This ring holds the sockets of a plug that joins two robot modules through a hollow hub of 11.4 mm bore. It turns on a 2.5 mm journal, 3.3 mm long, between a 3.8 mm shank above and a 4 mm magnet below; the magnet reaches 1.8 mm up from the ring's lower face. Seen from the axis, two power sockets of 1.8 mm lie at 4 mm radius and ±20°, and seven signal sockets of 0.9 mm at 4 mm and ±48°, ±69°, ±90° and 111°. A fixed 1.55 mm guide pin, 3.8 mm out at 180° and tapered over its last 1.2 mm to a 0.3 mm tip, must turn the ring home from 30° either way. Power is 36 V, 8 A. The need is 102 a year.

The body must insulate and stand the heat of soldering at the sockets. Phenolic laminate does both, and 102 a year are turned and jig-drilled sooner than moulded.

At 11.1 mm it passes the hub with 0.15 mm a side. The 3 mm bore floats by 0.25 mm on the journal, so the pins locate it and the shaft doesn't fight them. A recess of 4.6 × 1.9 mm takes the magnet, which also retains the ring. The 3.1 mm web above has 0.2 mm of end play.

Socket holes of 1.9 and 1.0 mm leave a gap for adhesive. The thinnest wall between them is 0.46 mm.

At 30° the guide pin is 1.97 mm off its 1.6 mm hole. Its tip adds 0.15 mm and the ring's float 0.25 mm, which makes 2.37 mm. The funnel is 5 mm wide, at 45°, and reaches 2.5 mm, so even with the float against it the ring is caught from 32° either way. A funnel of 4.4 mm would reach only 2.2 mm and catch it from 27° at most; beyond that the tip could land on the flat face. The funnel runs out through the rim and into the recess.

CAD program (build123d, mm):

```python
"""Connector body."""

import math
from build123d import *

def polar(radius, angle, centre=(0, 0)):
    return centre[0] + radius * math.cos(math.radians(angle)), centre[1] + radius * math.sin(math.radians(angle))


FAR = 40
LEAD_IN = 0.3
CONNECTOR_D = 11.1
CONNECTOR_H = 5
CONNECTOR_BORE = 3
MAGNET_ROOM = (4.6, 1.9)
CONTACT_R = 4
POWER_ANGLES, SIGNAL_ANGLES = (20, -20), (48, 69, 90, 111, -48, -69, -90)  # on the side where the wires leave, so that they hang straight in a straight joint
POWER_CONTACT = (1.9, 1, 4.8)
SIGNAL_CONTACT = (1, 0.5, 3.8)
GUIDE = (-3.8, 0)
GUIDE_HOLE = 1.6
FUNNEL_D = 5  # it catches the guide pin's tip from 30 degrees either way, with the ring's float against it


def rod(d, start, end, at=(0, 0)):
    """A plain cylinder along z."""
    return Solid.make_cylinder(d / 2, abs(end - start), Plane((*at, min(start, end))))


def turned(outline, axis=Axis.Z):
    """A body of revolution from (radius, place along the axis) corners."""
    with BuildPart() as part:
        with BuildSketch(Plane.XZ):
            with BuildLine():
                Polyline([p if axis == Axis.Z else p[::-1] for p in outline], close=True)
            make_face()
        revolve(axis=axis)
    return part.part


def up_at(points, z):
    return [Pos(*p, z) * Rot(180, 0, 0) for p in points]


def contacts(angles):
    return [polar(CONTACT_R, angle) for angle in angles]


SOCKET_SEATS = [*((p, POWER_CONTACT[0]) for p in contacts(POWER_ANGLES)), *((p, SIGNAL_CONTACT[0]) for p in contacts(SIGNAL_ANGLES))]

with BuildPart() as part:
    add(turned([(MAGNET_ROOM[0] / 2, 0), (CONNECTOR_D / 2 - LEAD_IN, 0), (CONNECTOR_D / 2, LEAD_IN), (CONNECTOR_D / 2, CONNECTOR_H), (CONNECTOR_BORE / 2, CONNECTOR_H),
                (CONNECTOR_BORE / 2, MAGNET_ROOM[1]), (MAGNET_ROOM[0] / 2, MAGNET_ROOM[1])]))
    add([rod(d, 0, CONNECTOR_H, at) for at, d in SOCKET_SEATS], mode=Mode.SUBTRACT)
    add(up_at([GUIDE], 0)[0] * turned([(0, 0), (FUNNEL_D / 2, 0), (GUIDE_HOLE / 2, (GUIDE_HOLE - FUNNEL_D) / 2), (GUIDE_HOLE / 2, -FAR), (0, -FAR)]), mode=Mode.SUBTRACT)

result = part.part
```
